Design the output shaft of a stair climber's gearbox. It takes torque from one gear wheel and turns a track sprocket at each end.

Positions are distances from the machine's middle plane:
- Gear wheel, right side, 55 to 74 mm: 22 mm bore with a 6 mm keyway
- A 6004 bearing (20 x 42 x 12) on each side, 74 to 86 mm
- A loose 12 mm spacer outside each bearing
- A sprocket on each side, 98 to 132 mm: 20 mm bore with a 6 mm keyway, held by an end bolt and washer

Loads and motion:
- 185 N m peak at about 20 rpm; one sprocket may have to take all of it
- Track pull then 3.5 kN, centred 120.5 mm out
- Both sprockets must keep their teeth in line

Yearly need: 300.

The 20 mm journal beside a sprocket decides the material. With all the pull on one side, bending is 3.49 kN x 40.5 mm = 141 N m, or 180 MPa, and torsion is 118 MPa. Together they make about 272 MPa, under the 305 MPa yield of normalised C45.

Bright 25 mm bar stays full size in the middle, so its ends form the shoulders for the left bearing and the gear wheel. The wheel's seat is 22.03 mm. That interference gives about 130 MPa of pressure and, at 0.12 friction, some 200 N m of grip, so the short key is a backup. Bearing seats are 20.01 mm and ground; the sprocket seats are 19.97 mm, so the sprockets slide on.

All three keyseats lie on one side, which keeps the sprockets in phase. The shaft is 263 mm long and ends 0.5 mm inside each sprocket's face, so that the M8 end bolt clamps the sprocket.

The part in FreeCAD (millimetres):

```python
"""Drive shaft."""

import FreeCAD as App
import Part
from FreeCAD import Vector
from math import radians, tan

PITCH = {3: 0.5, 4: 0.7, 5: 0.8, 6: 1.0, 8: 1.25, 10: 1.5, 12: 1.75, 16: 1.5}

DRUM_Y = 94
DISH = 4
HUB_Y = 132
LID_FLOOR = 74
FINAL_Y = (55, 73)
BALL_BEARING = {6000: (10, 26, 8), 6002: (15, 32, 9), 6004: (20, 42, 12)}
PRESS = 0.03
JOURNAL = 0.01


def stepped(start, steps, edge=0.5):
    """A shaft along z: steps are (diameter, where it ends). Both ends have a chamfer."""
    cylinders, z = [], start
    for d, end in steps:
        cylinders.append(Part.makeCylinder(d / 2, end - z, Vector(0, 0, z)))
        z = end
    body = cylinders[0].multiFuse(cylinders[1:]).removeSplitter()
    rims = [e for e in body.Edges if min(abs(e.CenterOfMass.z - start), abs(e.CenterOfMass.z - z)) < 1e-4]
    return body.makeChamfer(edge, rims)


def drilled(place, way, *steps):
    """A blind hole from the place, along way: steps are (diameter, depth). It ends in the drill's point."""
    tools = [Part.makeCylinder(d / 2, depth, place, way) for d, depth in steps]
    d, depth = steps[-1]
    tools.append(Part.makeCone(d / 2, 0, d / 2 / tan(radians(59)), place + way * depth, way))
    return tools[0].multiFuse(tools[1:]).removeSplitter()


def tapped(place, way, size, depth):
    return drilled(place, way, (size, depth), (round(size - PITCH[size], 1), depth + 3 * PITCH[size]))


def keyway(radius, z0, z1, width):
    """A seat for a DIN 6885 A key, on the +x side of a shaft."""
    x, r = radius - 0.6 * width, width / 2
    a, b = z0 + r, z1 - r
    seat = Part.Wire([
        Part.LineSegment(Vector(x, r, a), Vector(x, r, b)).toShape(),
        Part.Arc(Vector(x, r, b), Vector(x, 0, z1), Vector(x, -r, b)).toShape(),
        Part.LineSegment(Vector(x, -r, b), Vector(x, -r, a)).toShape(),
        Part.Arc(Vector(x, -r, a), Vector(x, 0, z0), Vector(x, r, a)).toShape(),
    ])
    return Part.Face(seat).extrude(Vector(width, 0, 0))


SPROCKET_KEY, FINAL_KEY = (10, DRUM_Y + DISH + 3, HUB_Y - 3, 6), (11, FINAL_Y[0] + 1.5, FINAL_Y[1] - 0.5, 6)
DRIVE_KEYS = [(SPROCKET_KEY[0], -SPROCKET_KEY[2], -SPROCKET_KEY[1], SPROCKET_KEY[3]), FINAL_KEY, SPROCKET_KEY]

end, seat = HUB_Y - 0.5, LID_FLOOR + BALL_BEARING[6004][2]
shaft = stepped(-end, [(20 - PRESS, -seat), (20 + JOURNAL, -LID_FLOOR), (25, FINAL_Y[0]), (22 + PRESS, LID_FLOOR - 0.2), (20 + JOURNAL, seat), (20 - PRESS, end)])
for key in DRIVE_KEYS:
    shaft = shaft.cut(keyway(*key))
for s in (-1, 1):
    shaft = shaft.cut(tapped(Vector(0, 0, s * end), Vector(0, 0, -s), 8, 18))

result = shaft
Part.show(result)
```
